- Closes the round encoder room at the back of a servo motor; comes off whenever the encoder is serviced.
- Datum: the room's rear face, 112 mm across, with four lugs of 4.7 mm radius.
- Bore 107 mm, 7 mm deep, its mouth opened to 108.7 mm.
- M3 threads in the lugs at (±33.8, ±46.5) mm.
- The encoder ends 12 mm inside the face.
- No load but handling and hose water: IP65.
- Must come off with ordinary hand tools after years in place, at up to 100 °C.
- 5,000 a year.

A flat gasket on this narrow rim would have to seal between screws some 70 to 90 mm apart. I seal in the bore instead, where screw force doesn't matter. A spigot of 106.92 mm, 6.5 mm long, carries a 2 mm O-ring in a groove 1.5 mm deep. With 0.04 mm of gap the ring is squeezed by 23%.

An O-ring also grips, and the cover offers nothing to pull on. Two notches in the rim, opposite each other, 8 mm wide and 1.2 mm high, let two screwdrivers lever it off evenly.

It is die cast in A380 with a 2.5 mm plate and a hollow spigot, so there is no thick section and the encoder keeps its room. The outline follows the barrel and its four lugs. Only the spigot, seat and groove are turned, in one chucking; the 3.3 mm screw holes come cast.

The model, in OpenSCAD:

```openscad
// End cover.

$fn = 96;
FINE = 180;  // facets of the large diameters
eps = 0.01;

STOCK = 0.5;  // left on castings for machining
LEAD = 0.5;  // lead-in chamfers
M3_CLEAR = 3.3;
PILOT_PLAY = 0.08;
BARREL_D = 112;
COVER_SCREW_R = 57.5;
COVER_SCREW_ANGLE = 54;
LUG_R = 4.7;
LUG_FILLET = 4;
COVER_T = 2.5;
COVER_DRAFT = 2.5;
COVER_PILOT_D = 107;
COVER_PILOT_L = 6.5;
COVER_RING_Z = -3.4;
PRY_NOTCH = [8, 2, 1.2];
PRY_ANGLE = 36;
SPIGOT_ROOT = 1;  // depth of the spigot's root inside the plate

function polar(radius, angle) = radius * [cos(angle), sin(angle)];

// The half section between a (diameter, z) contour and the axis.
module core_of(contour) {
    closed = concat([[0, contour[0].y]], contour, [[0, contour[len(contour) - 1].y]]);
    polygon([for (p = closed) [p.x / 2, p.y]]);
}

// A groove about z in a shaft's contour, running toward +z.
function ring_groove(d, depth, width, z) = [
    [d, z - width / 2], [d - 2 * depth, z - width / 2],
    [d - 2 * depth, z + width / 2], [d, z + width / 2]
];

// An arc without its end point, where the next arc starts.
function arc(centre, r, from, to, steps) =
    [for (i = [0:steps - 1]) centre + polar(r, from + (to - from) * i / steps)];

// Rounding of the top corner (x, z) of a wall that leans inward by draft.
function rounded_corner(x, z, r, draft, steps = 5) =
    let (cx = x + r * tan(draft) - r / cos(draft))
    [for (i = [0:steps])
        let (t = draft + (90 - draft) * i / steps)
        [cx + r * cos(t), z - r + r * sin(t)]];

COVER_SCREW_ANGLES = [
    COVER_SCREW_ANGLE, 180 - COVER_SCREW_ANGLE,
    180 + COVER_SCREW_ANGLE, 360 - COVER_SCREW_ANGLE
];
PILOT_GROOVE = [1.5, 2.65];  // depth and width for a 2 mm O-ring
COVER_SPIGOT_D = COVER_PILOT_D - PILOT_PLAY;

// Centre of a lug's fillet, seen from the axis and from a lug on +x.
FILLET_R = BARREL_D / 2 + LUG_FILLET;
FILLET_X = (pow(FILLET_R, 2) - pow(LUG_R + LUG_FILLET, 2) + pow(COVER_SCREW_R, 2))
    / (2 * COVER_SCREW_R);
FILLET_Y = sqrt(pow(FILLET_R, 2) - pow(FILLET_X, 2));
BARREL_TANGENT = atan2(FILLET_Y, FILLET_X);
LUG_TANGENT = atan2(FILLET_Y, FILLET_X - COVER_SCREW_R);

// The round rear end with its four screw lugs.
function barrel_outline(grow = 0) = [
    for (i = [0:3])
        let (
            a = COVER_SCREW_ANGLES[i],
            next = i < 3 ? COVER_SCREW_ANGLES[i + 1] : COVER_SCREW_ANGLES[0] + 360,
            from = a + BARREL_TANGENT,
            to = next - BARREL_TANGENT
        )
        each concat(
            arc(polar(FILLET_R, a - BARREL_TANGENT), LUG_FILLET - grow,
                a + 180 - BARREL_TANGENT, a + 180 - LUG_TANGENT, 10),
            arc(polar(COVER_SCREW_R, a), LUG_R + grow,
                a - LUG_TANGENT, a + LUG_TANGENT, 24),
            arc(polar(FILLET_R, a + BARREL_TANGENT), LUG_FILLET - grow,
                a + 180 + LUG_TANGENT, a + 180 + BARREL_TANGENT, 10),
            arc([0, 0], BARREL_D / 2 + grow, from, to, ceil((to - from) * FINE / 360))
        )
];

// The drafted plate with its rounded top edge.
module barrel_plate() {
    // (growth of the outline, z)
    rim = concat(
        [[-STOCK * tan(COVER_DRAFT), 0]],
        rounded_corner(-(COVER_T + STOCK) * tan(COVER_DRAFT), COVER_T, 0.8, COVER_DRAFT)
    );
    n = len(barrel_outline());
    top = (len(rim) - 1) * n;

    polyhedron(
        points = [for (level = rim) for (p = barrel_outline(level.x)) [p.x, p.y, level.y]],
        faces = concat(
            [[for (i = [0:n - 1]) i]],
            [[for (i = [0:n - 1]) top + n - 1 - i]],
            [for (k = [0:len(rim) - 2]) for (i = [0:n - 1])
                let (a = k * n + i, b = k * n + (i + 1) % n)
                each [[a, a + n, b + n], [a, b + n, b]]]
        )
    );
}

module cover_hollow() {
    bottom_d = COVER_PILOT_D - 7.2;
    top_d = COVER_PILOT_D - 8;
    draft = atan((bottom_d - top_d) / 2 / (COVER_PILOT_L + STOCK));
    corner = [for (p = rounded_corner(top_d / 2, 0, 1, draft)) [2 * p.x, p.y]];
    core_of(concat(
        [[bottom_d, -COVER_PILOT_L - STOCK]],
        corner,
        [[corner[len(corner) - 1].x, SPIGOT_ROOT + eps]]
    ));
}

module cover_spigot() {
    rotate_extrude($fn = FINE)
        difference() {
            core_of(concat(
                [[COVER_SPIGOT_D - 2 * LEAD, -COVER_PILOT_L],
                 [COVER_SPIGOT_D, LEAD - COVER_PILOT_L]],
                ring_groove(COVER_SPIGOT_D, PILOT_GROOVE[0], PILOT_GROOVE[1], COVER_RING_Z),
                [[COVER_SPIGOT_D, SPIGOT_ROOT]]
            ));
            cover_hollow();
        }
}

module pry_notches() {
    wide = PRY_NOTCH[0];
    deep = PRY_NOTCH[1];
    high = PRY_NOTCH[2];
    for (a = [PRY_ANGLE, PRY_ANGLE + 180])
        rotate(a)
            translate([BARREL_D / 2, 0, -STOCK])
                linear_extrude(high + STOCK)
                    offset(r = 0.8, $fn = 32)
                        square([2 * deep - 1.6, wide - 1.6], center = true);
}

module screw_holes() {
    for (a = COVER_SCREW_ANGLES)
        rotate(a)
            translate([COVER_SCREW_R, 0, -STOCK])
                cylinder(h = COVER_T + STOCK + eps,
                         r1 = M3_CLEAR / 2 + 0.25, r2 = M3_CLEAR / 2, $fn = 48);
}

module cover() {
    difference() {
        barrel_plate();
        pry_notches();
        screw_holes();
    }
    cover_spigot();
}

cover();
```
